Please close the outer end of a sheet-steel hood on a robot carriage. Heights are from the deck, y from the beam's middle.

The hood's outline is fixed: y = -205 to 40, 279 mm high, with a 65 mm bevel at the front top and 10 mm outer radii. Your piece is welded to its edge. A beam passes only 2 mm outside it, so nothing may stand out.

Two things come through. A cable chain, 80 mm wide and 42 mm high, lies on a base 4 mm above the deck, centred on y = -150. Cables and air tubes leave higher up, between y = -96 and -21 and from 145 to 178 mm high. The hood must lift straight up off all of them without anything being unplugged. They are clamped, but they must not chafe. We need 400 a year.

With 2 mm outside it, this can only be a flat plate: 1.5 mm DC01, laser-cut to the hood's outline, welded in and painted with it.

The hood lifts over lines that stay put, so the opening has to run down to the lower edge. I make it one L-shaped window. The low part, y = -193 to -107 and 54 mm high, clears the chain by 3 mm each side and 8 mm above. The tall part, y = -107 to 15 and 219 mm high, clears the lines by at least 11 mm sideways and 41 mm above, which leaves room for trim on the edge.

Closing the plate below the lines would save stiffness but trap them. What remains are legs of 12 mm in front and 25 mm behind; the weld to the hood's walls supports both. The window's corners have 6 mm radii, so edge trim follows them.

CAD program (OpenSCAD, mm):

```openscad
// Hood outer end.

$fn = 96;

TRAVERSE_CHAIN_HIGH = 42;  // plastic energy chain
TRAVERSE_CHAIN_WIDE = 80;
SHEET = 1.5;  // covers
TRAVERSE_CHAIN_Y = -150;
DECK_Z = 706;
HOOD_Y = [-205, 40];
HOOD_TOP = 985;
HOOD_BEVEL = 65;
HOOD_R = 10;
BASE_T = 4;
// in the outer end; it is open below, so that the hood lifts off its cables
HOOD_WINDOW_Y = 15;
HOOD_WINDOW_TOP = 925;
WINDOW_R = 6;

// The upper corners of the hood, moved in by the inset.
function hood_corners(inset) =
    let (top = HOOD_TOP - DECK_Z, bevel = HOOD_BEVEL + inset * tan(22.5))
    [
        [HOOD_Y[0] + inset, top - bevel],
        [HOOD_Y[0] + bevel, top - inset],
        [HOOD_Y[1] - inset, top - inset]
    ];

module hood_outline() {
    hull() {
        for (p = hood_corners(HOOD_R))
            translate(p) circle(HOOD_R);
        translate([HOOD_Y[0], 0]) square([HOOD_Y[1] - HOOD_Y[0], 1]);
    }
}

// The traverse chain comes in low, and the lines for the arm go out high.
module hood_window() {
    half = TRAVERSE_CHAIN_WIDE / 2 + 3;
    near = TRAVERSE_CHAIN_Y - half;
    far = TRAVERSE_CHAIN_Y + half;
    low = BASE_T + TRAVERSE_CHAIN_HIGH + 8;
    high = HOOD_WINDOW_TOP - DECK_Z;

    // rounds the outer and the inner corners
    offset(r = WINDOW_R) offset(r = -2 * WINDOW_R) offset(delta = WINDOW_R)
        polygon([
            [near, -10], [HOOD_WINDOW_Y, -10], [HOOD_WINDOW_Y, high],
            [far, high], [far, low], [near, low]
        ]);
}

rotate([90, 0, 90])
    linear_extrude(SHEET)
        difference() {
            hood_outline();
            hood_window();
        }
```
